- Job: close one end of a drone's hull, shield its air vents from rain and knocks, and carry the rain seam on under the top cover.
- Datum: hull centre line; z up from the hull's underside; y outward to this end.
- Hull end: face at y = 120, its middle bulging to y = 132, both at z = 105; they lean in by 0.6° toward the underside, which puts them 1.1 mm further in at z = 0. Half width about 58 at z = 0, 69 at z = 53 and 88 at z = 105.
- Vents: nine 20 mm holes in the bulge, at x = 0 and ±28, z = 24, 52 and 80. Air must reach them.
- Threads: M3 inserts in the hull face at x = ±68, z = 72.
- Top cover: its edge lies at z = 105, has a 1.4 mm wall and reaches y = 173. Its outside narrows from a half width of 89 at y = 120 to 53.5 at y = 173, has corners of 9 mm radius there, and leans in 1 mm per 16 mm of height. Rain must run past this seam.
- Loads: handling and bumps only. Outdoors, in full sun.
- 1,000 a year.

Sun, rain and bumps call for a tough plastic that weathers well, so the cover is moulded in ASA with walls of about 1.5 mm. It narrows from the hull to its tip at y = 172, which lets the core draw out toward the hull. Top and underside are open: the top cover closes one, and air for the vents enters by the other. Seventeen slots, 3 mm wide, notch the chin's lower edge.

Two posts stand on the hull face round the M3 threads. Their seats are at y = 139, so a 25 mm screw passes 19 mm of post and still gets nearly 6 mm into its insert. Tapered wells from the front reach the screw heads.

Along the top a lip 1.2 mm thick rises 4 mm inside the top cover's edge, with about 0.4 mm of play. Water running off the cover then falls outside the seam. A shallow recess with 45° flanks shapes the face.

CAD program (build123d, mm):

```python
"""End cover. It is built toward -y: the brief's y, outward, is -y here; x and z are the same."""

import functools
import math
from build123d import *

WALL = 2
DEEP_DRAFT = 0.6
M3_CLEAR = 3.4
M3_HEAD_ROOM = 6.2
HULL_H = 105
END_Y = 120
WAIST_X = 106
HULL_CORNER = [(WAIST_X, 52), (120, 88), (88, END_Y)]
LIP_H, LIP_T = 4, 1.2  # hull and end covers rise inside the top cover's edge, so that rain runs past the seam
END_SCREW_X, END_SCREW_Z, END_SCREW_SEAT = 68, 72, 139
END_TIP, END_WALL, END_BLEND, BROW_BLEND = 175, 1.5, 8, 10
END_ROWS = [(0, 58, 53), (30, 59.5, 50), (53, 67, 47), (70, 83, 46), (86, 88.8, 49.5), (91, 89.5, 50), (HULL_H, 89.5, 51)]
END_PROFILE = [(135, 0), (145, 10), (171.5, 91), (172, HULL_H - 0.6)]
RECESS_FOOT, RECESS_TOP, RECESS_WIDTHS, RECESS_FLARE = (145.6, 13), (158, 69), (66, 44), 45
GRILLE_SLOT, GRILLE_PITCH, GRILLE_SLOTS = (3, 8), 5.5, 17
TOP_PLAN = [*HULL_CORNER, (53, 172)]
TOP_BAND = 16
TOP_BAND_LEAN = 1
TOP_OVERHANG = 1
TOP_H = 47
TOP_ROOF = [(80, 40), (95, 66), (66, 95), (36, 108)]
TOP_WALL = 1.4
LIP_PLAY = 0.3
X = Vector(1, 0, 0)
Y = Vector(0, 1, 0)


def mirrored(half):
    """A closed outline from its right half, which is given from the bottom up."""
    return [*half, *((-x, y) for x, y in reversed(half))]


def quartered(quarter):
    """A closed outline from its first quadrant."""
    return mirrored([*((x, -y) for x, y in reversed(quarter)), *quarter])


def outline(points, plane=Plane.XY, inset=0):
    with BuildSketch(plane) as sketch:
        Polygon(*points, align=None)
        if inset:
            offset(amount=-inset, kind=Kind.INTERSECTION)
    return sketch.sketch


def drafted(sketch, amount, angle):
    """An extrusion whose sides lean in by the angle, or out if it is negative."""
    solids = []
    for face in sketch.faces():
        way = face.normal_at() * amount
        prism = Solid.extrude(face, way)
        sides = prism.faces().filter_by(lambda f: abs(f.normal_at().dot(way)) < 1e-4)
        solids.append(prism.draft(sides, Plane(face.center(), z_dir=way), angle))
    return solids


def turned(profile, axis=Axis.Z):
    """A solid of revolution from points of radius and height."""
    with BuildPart() as part:
        across = X if axis.direction != X else Y
        revolve(outline(profile, Plane((0, 0, 0), x_dir=across, z_dir=across.cross(axis.direction))), axis)
    return part.part


END_LEAN = math.tan(math.radians(DEEP_DRAFT))


def end_section(y, column, inset):
    side = [(row[column] - inset, row[0]) for row in END_ROWS]
    side[0], side[-1] = (side[0][0], -2), (side[-1][0], HULL_H + 2)
    with BuildSketch(Plane.XZ.offset(y)) as section:
        with BuildLine():
            cheek = Spline(*side[:-1], tangents=((0, 1), (0, 1)))
            Polyline((0, -2), side[0])
            Polyline(cheek @ 1, side[-1], (0, HULL_H + 2))
            mirror(about=Plane.YZ)
        make_face()
    return section.sketch


def end_recess(grow=0):
    (y0, z0), (y1, z1) = RECESS_FOOT, RECESS_TOP
    up = Vector(0, y0 - y1, z1 - z0)
    floor = Plane((0, -y0, z0), x_dir=X, z_dir=X.cross(up)).offset(-grow)
    with BuildPart() as recess:
        with BuildSketch(floor) as panel:
            Polygon(*mirrored([(RECESS_WIDTHS[0] / 2 + grow / 2, 0), (RECESS_WIDTHS[1] / 2 + grow / 2, up.length + grow / 2)]), align=None)
            fillet(panel.vertices(), 2)
        extrude(amount=10 + grow, taper=-RECESS_FLARE)
    return recess.part


def end_body(inset=0):
    """An end cover's outside, or with an inset the room in it, which is open to the hull, above and below."""
    past = 1 if inset else 0
    foot, chin, brow, crown = (Vector(1.1 * inset - y, z + (inset / 2 if z < 20 else 0)) for y, z in END_PROFILE)
    below, above = (end + (end - brow) / 2 for end in (chin, crown))
    toe = Vector(foot.X + inset / 2 + past, -past)
    back = [(-END_Y + past, HULL_H + past), (-END_Y + past + HULL_H * END_LEAN, -past)]
    with BuildPart() as body:
        loft([end_section(END_Y - 3, 1, 1.25 * inset), end_section(END_TIP, 2, 1.25 * inset)])
        with BuildSketch(Plane.YZ) as face:
            Polygon(below, brow, above, (0, above.Y), (0, below.Y), align=None)
            fillet(face.vertices().sort_by_distance(brow)[0], BROW_BLEND)
        extrude(amount=100, both=True, mode=Mode.INTERSECT)
        fillet(body.edges().filter_by(lambda e: e.center().Y < chin.X and abs((e % 0.5).Z) > 0.5), END_BLEND - inset)
        extrude(outline([toe, toe + (chin - toe) * 4, (-END_TIP, crown.Y + 2 * past), *back], Plane.YZ), amount=100, both=True, mode=Mode.INTERSECT)
        add(end_recess(inset), mode=Mode.SUBTRACT)
    return body.part


def end_lip(inset, hollow=None):
    """Follows the inside of the top cover's band, so far in from its outside."""
    root, crest, fall = HULL_H - 2, HULL_H + LIP_H, (END_TIP - END_Y) * END_LEAN
    lean = math.degrees(math.atan2(TOP_BAND_LEAN, TOP_BAND))
    with BuildPart() as lip:
        add(drafted(Pos(0, 0, root) * top_section(0, inset), 2 * LIP_H, lean))
        if hollow:
            add(drafted(Pos(0, 0, root) * top_section(0, hollow), 2 * LIP_H, lean), mode=Mode.SUBTRACT)
        extrude(outline([(-END_Y, root + fall), (-END_Y, crest + fall), (-END_TIP, crest), (-END_TIP, root)], Plane.YZ), amount=100, both=True, mode=Mode.INTERSECT)
    return lip.part


@functools.cache
def make_end_cover():
    foot = END_Y - (HULL_H - END_SCREW_Z) * END_LEAN + 0.05
    with BuildPart() as room:
        add(end_body(END_WALL))
        with Locations(*((x, 0, END_SCREW_Z) for x in (-END_SCREW_X, END_SCREW_X))):
            add(turned([(0, -END_TIP), (5.2, -END_TIP), (4.7, WALL - END_SCREW_SEAT), (3.8, WALL - END_SCREW_SEAT), (3.5, -foot), (0, -foot)], Axis.Y), mode=Mode.SUBTRACT)
    with BuildPart() as cover:
        add(end_body())
        add(room.part, mode=Mode.SUBTRACT)
        add(end_lip(TOP_WALL + LIP_PLAY, TOP_WALL + LIP_PLAY + LIP_T))
        with Locations(*((x, 0, END_SCREW_Z) for x in (-END_SCREW_X, END_SCREW_X))):
            add(turned([(0, -END_TIP), (3.6, -END_TIP), (M3_HEAD_ROOM / 2, -END_SCREW_SEAT), (M3_CLEAR / 2 - 0.05, -END_SCREW_SEAT), (M3_CLEAR / 2 + 0.2, 2 - END_Y), (0, 2 - END_Y)], Axis.Y), mode=Mode.SUBTRACT)
        with BuildSketch(Plane.XZ.offset(END_PROFILE[0][0] - 4)):  # fins in the chin
            with GridLocations(GRILLE_PITCH, 0, GRILLE_SLOTS, 1):
                Rectangle(GRILLE_SLOT[0], 2 * GRILLE_SLOT[1])
        extrude(amount=14, taper=-DEEP_DRAFT, mode=Mode.SUBTRACT)
    return cover.part


def top_section(z, inset):
    """The outline at a height; its nose and tail corners are rounded like the end covers'."""
    band = TOP_BAND - 0.6 * inset
    share = max(z - band, 0) / (TOP_H - inset - band)
    plan = [(x + share * (u - x), y + share * (v - y)) for (x, y), (u, v) in zip(TOP_PLAN, TOP_ROOF)]
    step = (1 - share) * (inset - TOP_OVERHANG + TOP_BAND_LEAN * min(max(z / band, 0), 1)) + share * inset / 3
    with BuildSketch() as section:
        add(outline(quartered(plan), inset=step))
        fillet(section.vertices().group_by(lambda v: round(abs(v.Y), 2))[-1], END_BLEND - step)
    return section.sketch


result = make_end_cover()
```
